Please design the carrier for the idler of a rubber-free toy track. It lies inside the track loop, and two go into each of 50,000 robots a year.

Datum is the driven rear axle, 4.6 mm across, which turns in the carrier and needs its support. A fixed cross axle 24.0 mm straight ahead keeps the carrier from swinging. The idler's own cross axle must be held fast 34.07 mm ahead and 7.73 mm below the datum, since the track has no other adjustment. All three are parallel. The cross axles' arms are 1.85 mm wide one way and 1.75 mm the other.

Bushes leave 8.0 mm along the axles. Inside the links there is room up to 38.5 mm ahead of the datum, 5 mm above it and 13 mm below it. The track can pull the idler with 8 N, 14 mm outboard of the carrier's middle. The kit's holes are 4.8 mm on an 8 mm pitch, recessed 6.2 x 0.8 mm. Children assemble it by hand.

The idler's place is off the 8 mm grid, but it is exactly one pitch from the grid point 32 mm ahead: 8 cos 75° = 2.07 and 8 sin 75° = 7.73. So this is a beam of five holes with a one-hole leg bent by 75 degrees.

The first hole is round, 4.8 mm, and lets the rear axle turn. The fourth is a cross hole on the fixed axle and stops the carrier from swinging. The hole in the short leg is also a cross, which keeps the idler's axle still while the idler turns on it. The others are plain pin holes.

It is moulded in ABS, in one piece, and a mould of two halves is enough, because every hole runs the same way. At 7.8 mm thick it leaves 0.2 mm between the bushes, and they help it to resist the 8 x 14 = 112 N mm that tries to tip it. At 7.4 mm wide, it stays clear of the links.

The part in CadQuery (millimetres):

```python
"""Axle angle 2x5. The rear axle runs along Z through the origin; X points ahead and Y down."""

from math import atan2, cos, degrees, radians, sin, tan
import cadquery as cq

PITCH = 8
GAP = 0.1                       # each piece stops this short of its grid cell
THICK = PITCH - 2 * GAP         # a beam along its holes
WIDE = 7.4                      # a beam across its holes
HALF, ROUND = THICK / 2, WIDE / 2
HOLE = 4.8
RECESS_D, RECESS, SEAT = 6.2, 0.8, 1.45
ARM = 1.8
WAIST_RAMP, WAIST_EASE = 1, 0.08
DRAFT, FINE_DRAFT = 1, 0.6      # beams and holes taper from the parting
SLOPE = tan(radians(DRAFT))
CARRIER_BEND = 75               # sets the idler 34.9 from the rear axle, where the taut track is 167.6 long and its fourteen links 168
LONG_HOLES = 5
CROSSES = (3, 5)


def polar(r, angle, centre=(0, 0)):
    return centre[0] + r * cos(radians(angle)), centre[1] + r * sin(radians(angle))


def turned(points):
    """A solid of revolution about Z through (radius, height)."""
    return cq.Workplane("XZ").polyline(points).close().revolve(360, (0, 0), (0, 1))


def both_ends(points):
    return [*points, *[(r, -z) for r, z in reversed(points) if z]]


def loft_between(sections):
    """A ruled solid through (points, height)."""
    wires = [cq.Wire.makePolygon([cq.Vector(x, y, z) for x, y in points], close=True) for points, z in sections]
    return cq.Solid.makeLoft(wires, True)


def cross(arm=ARM, across=HOLE):
    a, b = arm / 2, across / 2
    return [(b, a), (a, a), (a, b), (-a, b), (-a, a), (-b, a), (-b, -a), (-a, -a), (-a, -b), (a, -b), (a, -a), (b, -a)]


def pin_hole():
    """Parallel in its middle, where the pin grips, and drafted beyond."""
    land, end = HALF - RECESS, HALF + GAP
    seat = min(SEAT, land / 2)
    return turned(both_ends([(0, end), (RECESS_D / 2 + 0.02, end), (RECESS_D / 2, land), (HOLE / 2 + SLOPE * (land - seat), land), (HOLE / 2, seat)]))


def cross_core():
    """Half a cross hole, from the parting at z = 0. A ramp leads into it, and the rest guides."""
    draft = 2 * tan(radians(FINE_DRAFT))
    rows = [(0, 0), (WAIST_RAMP, WAIST_EASE), (HALF + GAP, WAIST_EASE)]
    return loft_between([(cross(ARM + ease + draft * z, HOLE + draft * z), z) for z, ease in rows])


def axle_recess():
    r, start, end = RECESS_D / 2 + 0.01, HALF + GAP, HALF - RECESS
    return turned([(0, start), (r, start), (r - SLOPE * (start - end), end), (0, end)])


def core_pocket():
    """The small three-cornered pocket between two holes of a beam."""
    lean = atan2(1.05, 1.7)

    def triangle(grow):
        tip, top = 0.9 - grow / sin(lean), 2.6 + grow
        side = (top - tip) * tan(lean)
        return [(0, tip), (side, top), (-side, top)]

    return loft_between([(triangle(0), HALF - 1.2), (triangle(1.3 * SLOPE), HALF + 0.1)])


# Hole centres: the long leg runs along X, and the short one starts from its last hole.
elbow = ((LONG_HOLES - 1) * PITCH, 0)
tip = polar(PITCH, CARRIER_BEND, elbow)
holes = [*[(n * PITCH, 0) for n in range(LONG_HOLES)], tip]

# the upper half, from the parting
beam = (
    cq.Workplane("XY")
    .moveTo(0, -ROUND)
    .lineTo(elbow[0], -ROUND)
    .threePointArc(polar(ROUND, CARRIER_BEND / 2 - 90, elbow), polar(ROUND, CARRIER_BEND - 90, elbow))
    .lineTo(*polar(ROUND, CARRIER_BEND - 90, tip))
    .threePointArc(polar(ROUND, CARRIER_BEND, tip), polar(ROUND, CARRIER_BEND + 90, tip))
    .lineTo(*polar(ROUND / cos(radians(CARRIER_BEND / 2)), 90 + CARRIER_BEND / 2, elbow))
    .lineTo(0, ROUND)
    .threePointArc((-ROUND, 0), (0, -ROUND))
    .close()
    .extrude(HALF, taper=DRAFT)
)

for n in CROSSES:
    x, y = holes[n]
    beam = beam.cut(cross_core().moved(cq.Location((x, y, 0)))).cut(axle_recess().translate((x, y, 0)))

for a, b in zip(holes, holes[1:]):
    middle = ((a[0] + b[0]) / 2, (a[1] + b[1]) / 2, 0)
    angle = degrees(atan2(b[1] - a[1], b[0] - a[0]))
    for turn in (0, 180):
        beam = beam.cut(core_pocket().moved(cq.Location(middle, (0, 0, 1), angle + turn)))

beam = beam.mirror("XY", union=True)

for n, (x, y) in enumerate(holes):
    if n not in CROSSES:
        beam = beam.cut(pin_hole().translate((x, y, 0)))

result = beam
```
